We need a holder for the front bearing and grease seal of a motor shaft in a robot joint. Measure forward from the housing shoulder it rests on, at the bottom of a 90 mm bore.

The 30 × 42 × 7 bearing lies from 2 to 9 mm. A wave spring, 41.6 mm outside and 2 mm high, pushes it rearward with 75 N, and the outer ring must be free to slide. The 30 × 37 × 4 seal goes in front; the grease is on its front side.

The gearing's fixed brim, 90 mm across, lands on this part's front face at 4 mm, with an O-ring about 75 mm across. Twelve M3 screws on an 84 mm circle clamp both to the housing and pass 82 N m. From there forward the gearing is a thin turning-wave sleeve, 49.1 mm inside, free to 21 mm. Motor windings start 1 mm behind the shoulder. Shaft speed is 3,030 rpm. Yearly need: 1,200.

The only free room for bearing and seal is inside the sleeve, so the part is a hat: a 4 mm flange under the brim and a hub reaching 12.5 mm further forward. The hub is 47 mm across, which leaves 1.05 mm to the flexing sleeve and a 2.5 mm wall round the bearing.

It is turned from 6061-T6 bar. Rim, bearing seat and seal seat are cut in one chucking, because they set how true the shaft runs. The bearing's seat is 42.02 mm, so that the ring slides under its spring. A step to 37 mm carries the spring and begins the seal's seat, and a 1.2 mm lip at the front stops the seal.

The flange only passes torque on by friction: 12 × 3.6 kN × 0.15 × 42 mm = 272 N m against 82. Its faces are therefore flat and plain, with twelve 3.4 mm holes, and the O-ring's groove stays in the brim.

The part in build123d (millimetres):

```python
"""Front carrier.

z = 0 is the hub's front face and z runs rearward, so that the housing shoulder lies at z = 16.5.
Names that end in _X are stations along the joint's axis; they too count rearward, with the shoulder at -22.
"""

import math
from build123d import *

FIT = 0.02  # clearance of a spigot, off the shaft
LEAD_IN = 0.5
EDGE = 0.3
M3_CLEAR = 3.4
SHOULDER_X = -22  # seat of the front carrier and reducer
REDUCER_D = 90
REDUCER_PCD = 84
REDUCER_SCREWS = 12
OUTER_RING_X = -46
RING_T = 17
BRIM_X = OUTER_RING_X + RING_T
BRIM_T = 3
BEARING = (30, 42, 7)  # thin section 6806-2RZ C3: bore, outside, width
FRONT_BEARING_X = -31
WAVE_SPRING = (35, 41.6, 0.5, 2)  # bore, outside, sheet, working height
SHAFT_SEAL = (BEARING[0], 37, 4)
FRONT_CARRIER_X = -38.5
FRONT_HUB_D = 47
FRONT_LIP = (33, 1.2)


def broken(corners):
    """Corners (diameter, z) or (diameter, z, chamfer) as plain points (diameter, z)."""
    points = []
    for before, corner, after in zip(corners[-1:] + corners[:-1], corners, corners[1:] + corners[:1]):
        if len(corner) == 2:
            points.append(corner)
            continue
        for other in (before, after):
            share = corner[2] / math.hypot((other[0] - corner[0]) / 2, other[1] - corner[1])
            points.append((corner[0] + (other[0] - corner[0]) * share, corner[1] + (other[1] - corner[1]) * share))
    return points


def section(corners):
    """Half section of a turned piece, to revolve about z."""
    return Face(Wire.make_polygon([(d / 2, 0, z) for d, z in broken(corners)]))


SLIDING_SEAT_D = BEARING[1] + FIT  # G6: the front bearing slides under its wave spring
FRONT_FLANGE_Z = (BRIM_X + BRIM_T - FRONT_CARRIER_X, SHOULDER_X - FRONT_CARRIER_X)
SPRING_SEAT_Z = FRONT_BEARING_X - WAVE_SPRING[3] - FRONT_CARRIER_X
FRONT_CARRIER_SECTION = [
    (FRONT_LIP[0], 0), (FRONT_HUB_D, 0, 1), (FRONT_HUB_D, FRONT_FLANGE_Z[0]),
    (REDUCER_D - FIT, FRONT_FLANGE_Z[0], EDGE), (REDUCER_D - FIT, FRONT_FLANGE_Z[1], LEAD_IN),
    (SLIDING_SEAT_D, FRONT_FLANGE_Z[1], LEAD_IN), (SLIDING_SEAT_D, SPRING_SEAT_Z),
    (SHAFT_SEAL[1], SPRING_SEAT_Z, EDGE), (SHAFT_SEAL[1], FRONT_LIP[1]), FRONT_LIP,
]

with BuildPart() as carrier:
    revolve(section(FRONT_CARRIER_SECTION), Axis.Z)
    with PolarLocations(REDUCER_PCD / 2, REDUCER_SCREWS):
        Hole(M3_CLEAR / 2)

result = carrier.part
```
